A thermometer pocket on top of a transformer's cover must stay dry inside while no thermometer is fitted, so it needs a removable cover that a fitter takes off with a spanner. The pocket is bare steel at its M27 x 2 outside thread, which ends 16 mm above a collar of 32 mm diameter, with a 3 mm groove at its foot; on the collar lies a 2 mm rubber ring, also 32 mm across, to be squeezed to 1.6 mm. There is no oil pressure behind it, only rain and a cover that gets hot, and 400 are needed a year.

Only rain has to be kept out, so the part is a plain closed nut. I turn it from 32 mm hexagon brass bar: the spanner flats are already there and need no milling. The flats match the ring's 32 mm diameter, so the open end presses on it almost to its outer edge.

Brass C360 machines quickly. It also won't rust fast to the pocket's bare thread, as a steel cap could after years outdoors. It is nickel-plated.

The cap is 24 mm high with a 21 mm deep bore. Seated on the squeezed ring, it takes in 14.4 mm of the pocket, so its roof stays 6.6 mm above the pocket's end and the ring always closes first. That spare depth also gives the threading tool room to run out. The roof is 3 mm thick and the wall 2.5 mm at the flats, enough without pressure.

The part in OpenSCAD (millimetres):

```openscad
// Pocket cap.

$fn = 96;

POCKET_THREAD = 27;
POCKET_CAP_AF = 32;
POCKET_CAP_H = 24;
POCKET_CAP_ROOM = 21;
eps = 0.01;

// A hexagon with turned-off corners.
module hexagon(af, height) {
    corner = af / sqrt(3) + 0.01;
    edge = min(0.06 * af, height / 4);
    intersection() {
        cylinder(r = af / sqrt(3), h = height, $fn = 6);
        rotate_extrude()
            polygon([
                [0, 0],
                [af / 2 - 0.1, 0],
                [corner, edge],
                [corner, height - edge],
                [af / 2 - 0.1, height],
                [0, height]
            ]);
    }
}

difference() {
    hexagon(POCKET_CAP_AF, POCKET_CAP_H);
    translate([0, 0, -eps])
        cylinder(d = POCKET_THREAD, h = POCKET_CAP_ROOM + eps);
}
```
